An underwater vehicle has two lift thrusters, one each side, that hang beside its deck. Design the bracket that carries one of them; 480 a year.

Measured from the vehicle's centre line and the deck's underside:

- The thruster's tube is 64 mm across. Its axis passes 183 mm out and 42 mm down, and leans 8° with its top towards the centre line. At that point the tube has a groove 6.4 wide and 1.5 deep.
- The plastic deck is 20 thick and ends 65 mm out. A steel channel under it takes up the first 20 mm.
- A moving cage passes below, 115 mm to each side, with its top 33 mm down.
- Thrust is 130 N along the tube, either way.
- The thruster must come off on a boat with hand tools. Sea water throughout.

The bracket has to reach over a moving cage, so it is a crank: a flat arm under the deck, then a leg along the tube. The arm is 30 mm high, which leaves 3 mm above the cage, and starts 2 mm clear of the steel channel.

It is milled from 20 mm HDPE sheet, then stood on edge for the round seat. Thrust bends the arm most when it pulls down on the outer screw, 58 mm out: 130 N × 125 mm = 16 N m. The section there is 20 × 30 less a 5 mm hole, so it bears about 7 MPa, which HDPE can take.

Two slots behind a 12 mm bar take worm-drive bands 50 mm apart, so a screwdriver frees the thruster. Bands alone could let the tube creep, so a hole in the seat takes a 6 mm pin that stands in the tube's groove. Two M5 threads, 22 deep, take screws from above the deck. The inner corner of the crank is eased with a 6 mm radius.

CAD program (FreeCAD, mm):

```python
"""Well saddle: carries a lift thruster under the deck, and leaves the moving cage room to pass.

The solid's origin is on the tube's axis, at its groove. Its z runs up along the tube, and its x toward the vehicle's centre line, 8° below level.
"""

import FreeCAD as App
import Part
from FreeCAD import Vector

X, Y, Z = Vector(1, 0, 0), Vector(0, 1, 0), Vector(0, 0, 1)
PITCH = {3: 0.5, 4: 0.7, 5: 0.8, 6: 1, 8: 1.25, 10: 1.5, 12: 1.5, 14: 2, 16: 1.5}  # M12 and M16 are fine threads


def at(point, way=Z):
    """A place whose z points along way. A screw set there goes in against way."""
    return App.Placement(point, App.Rotation(Z, way))


def deeper(places, depth):
    return [p * at(Vector(0, 0, -depth)) for p in places]


def own(piece, places):
    """The places as the piece that stands at that place sees them."""
    return [piece.inverse() * p for p in places]


SHEET = 20
WINDOW_R = 3.2
DECK_Z = 298
DECK_TOP = DECK_Z + SHEET
WELL_X = -8
SPINE = (40, 25, 3)
TUBE_D = 64
VERTICAL_AT, VERTICAL_LEAN = (172, 337), 8
BAND_PITCH = 50
BAND_WIDE = 12
SADDLE_BAR = 12
MAIN_BAND_Z = -82
SADDLE_PIN, PIN_GROOVE = (6, 10), (6.4, 1.5)  # a pin in each saddle takes the thrust in a groove of the tube
SADDLE_PIN_AT = at(Vector(TUBE_D / 2 - PIN_GROOVE[1] + 0.2, 0, 0), -X)
THRUSTER = App.Placement(Vector(WELL_X, -VERTICAL_AT[0], VERTICAL_AT[1]), App.Rotation(X, -VERTICAL_LEAN))
SADDLE = THRUSTER * App.Placement(Vector(0, 0, MAIN_BAND_Z), App.Rotation(Z, 90))  # x toward the saddle's root
WELL_SADDLE_SCREWS = [at(Vector(WELL_X, -y, DECK_TOP)) for y in (32, 58)]
BASKET_TOP = 265


def drill(body, places, d, depth):
    for place in places:
        hole = Part.makeCylinder(d / 2, depth, Vector(0, 0, -depth))
        body = body.cut(hole.transformed(place.toMatrix()))
    return body


def tap(body, places, d, depth):
    """A blind thread, with the core hole that the tap needs under it."""
    body = drill(body, places, d, depth)
    return drill(body, places, d - PITCH[d], depth + 2 * PITCH[d])


def band_slots(bar_end, wide, zs):
    slots = []
    for z in zs:
        slot = Part.makeBox(7, SHEET, wide + 7, Vector(bar_end, -SHEET / 2, z - wide / 2 - 3.5))
        corners = [e for e in slot.Edges if e.BoundBox.YLength > SHEET - 0.01]
        slots.append(slot.makeFillet(WINDOW_R, corners))
    return slots


def flat(y, z):
    q = own(SADDLE, [at(Vector(WELL_X, -y, z))])[0].Base
    return Vector(q.x, 0, q.z)


SEAT_EDGE, BAR_END, BAND_ZS = TUBE_D / 2 - 2, TUBE_D / 2 + SADDLE_BAR, (-BAND_PITCH / 2, BAND_PITCH / 2)

knee, under, inner = BAR_END + 14, BASKET_TOP + 3, SPINE[0] / 2 + 2
corners = [Vector(SEAT_EDGE, 0, -40), Vector(knee, 0, -40), flat(122, under), flat(inner, under),
           flat(inner, DECK_Z), flat(134, DECK_Z), Vector(SEAT_EDGE, 0, 44)]
plan = Part.Face(Part.makePolygon(corners + corners[:1]))
plan.translate(Vector(0, -SHEET / 2, 0))
body = plan.extrude(Vector(0, SHEET, 0))
eased = [e for e in body.Edges if e.CenterOfMass.distanceToPoint(flat(122, under)) < 0.01]
body = body.makeFillet(6, eased)

body = body.cut(band_slots(BAR_END, BAND_WIDE, BAND_ZS))
body = body.cut(Part.makeCylinder(TUBE_D / 2, 400, Vector(0, 0, -200)))
body = tap(body, own(SADDLE, deeper(WELL_SADDLE_SCREWS, SHEET)), 5, 22)
body = drill(body, [SADDLE_PIN_AT], SADDLE_PIN[0] - 0.1, SADDLE_PIN[1])

result = body
Part.show(result)
```
